- Closes the top of a gripper's electronics housing and comes off for service.
- Datum: centre of the housing's top face, which is 50 x 30 mm.
- That face has a rebate of 39 x 27 mm, 2 mm deep, with 2.5 mm corners, and M2.5 threads 6.5 mm deep at (±21.7, ±8).
- An upright circuit board, 26.2 mm wide in Y, ends 2 mm below the datum at x -18 to -16.4. It sits in two slots, with a bead of silicone in the mouth of each against rattle, and must not climb out.
- Leads arch up to 5.8 mm above the datum: within x ±18 and y ±9, and also out to x -20 within y ±3.5.
- No screw head may stand above the top. Height over the datum: 20 mm at most.
- Indoors, IP40, on a moving robot wrist.
- 1,500 a year, by a shop with three-axis mills.

Two clampings on a three-axis mill make this part, from underneath and then from the top, in 6061-T6 with a black anodised finish.

It is 9 mm high with a 1.5 mm top, which leaves 7.5 mm inside for leads that need 5.8 mm. The main room is 36 x 24 mm. A narrower bay, 46.8 x 9.4 mm, runs between the screws and gives room to the leads out at x -20. It is the same at both ends, so the cap fits either way round.

A spigot 1.6 mm deep drops into the rebate with 0.05 mm of play per side and locates the cap. Its rim also passes over the circuit board's edges, 0.4 mm above them, and so keeps the board in its slots without a screw. The cap's own M2.5 heads sit in counterbores 2.7 mm deep.

The part in OpenSCAD (millimetres):

```openscad
// Cap.

$fn = 96;

EDGE = 0.4;  // chamfer of the upright edges
LEAD_IN = 0.3;
M25_CLEAR = 2.9;
HEAD_BORE = 4.8;  // for ISO 4762 M2.5
HEAD_BORE_DEPTH = 2.7;
DEPTH = 30;
FRAME_SCREW = [21.7, 8];  // cap to housing
BODY_W = 50;
REBATE = [39, 27];
POCKET_R = 2.5;
CAP_H = 9;
CAP_EDGE = 0.2;
CAP_TOP = 1.5;
CAP_ROOM = [36, 24];
CAP_BAY = [46.8, 9.4];
SPIGOT_H = 1.6;
SPIGOT_PLAY = 0.1;
eps = 0.01;

module rounded_rectangle(size, r) {
    offset(r = r)
        square([size[0] - 2 * r, size[1] - 2 * r], center = true);
}

module body_outline() {
    hull() {
        square([BODY_W - 2 * EDGE, DEPTH], center = true);
        square([BODY_W, DEPTH - 2 * EDGE], center = true);
    }
}

module body() {
    hull() {
        linear_extrude(CAP_H - CAP_EDGE)
            body_outline();
        linear_extrude(CAP_H)
            offset(delta = -CAP_EDGE)
                body_outline();
    }
}

module spigot_outline() {
    rounded_rectangle([REBATE[0] - SPIGOT_PLAY, REBATE[1] - SPIGOT_PLAY], POCKET_R);
}

// the spigot also keeps the drive board in its slots
module spigot() {
    hull() {
        translate([0, 0, -SPIGOT_H + LEAD_IN])
            linear_extrude(SPIGOT_H - LEAD_IN + eps)
                spigot_outline();
        translate([0, 0, -SPIGOT_H])
            linear_extrude(SPIGOT_H)
                offset(delta = -LEAD_IN)
                    spigot_outline();
    }
}

module room() {
    translate([0, 0, -SPIGOT_H - 1])
        linear_extrude(SPIGOT_H + 1 + CAP_H - CAP_TOP) {
            rounded_rectangle(CAP_ROOM, POCKET_R + 0.5);
            rounded_rectangle(CAP_BAY, POCKET_R + 0.5);
        }
}

module screw_hole() {
    translate([0, 0, -1])
        cylinder(d = M25_CLEAR, h = CAP_H + 2);
    translate([0, 0, CAP_H - HEAD_BORE_DEPTH])
        cylinder(d = HEAD_BORE, h = HEAD_BORE_DEPTH + 1);
}

difference() {
    union() {
        body();
        spigot();
    }
    room();
    for (x = [-1, 1], y = [-1, 1])
        translate([x * FRAME_SCREW[0], y * FRAME_SCREW[1], 0])
            screw_hole();
}
```
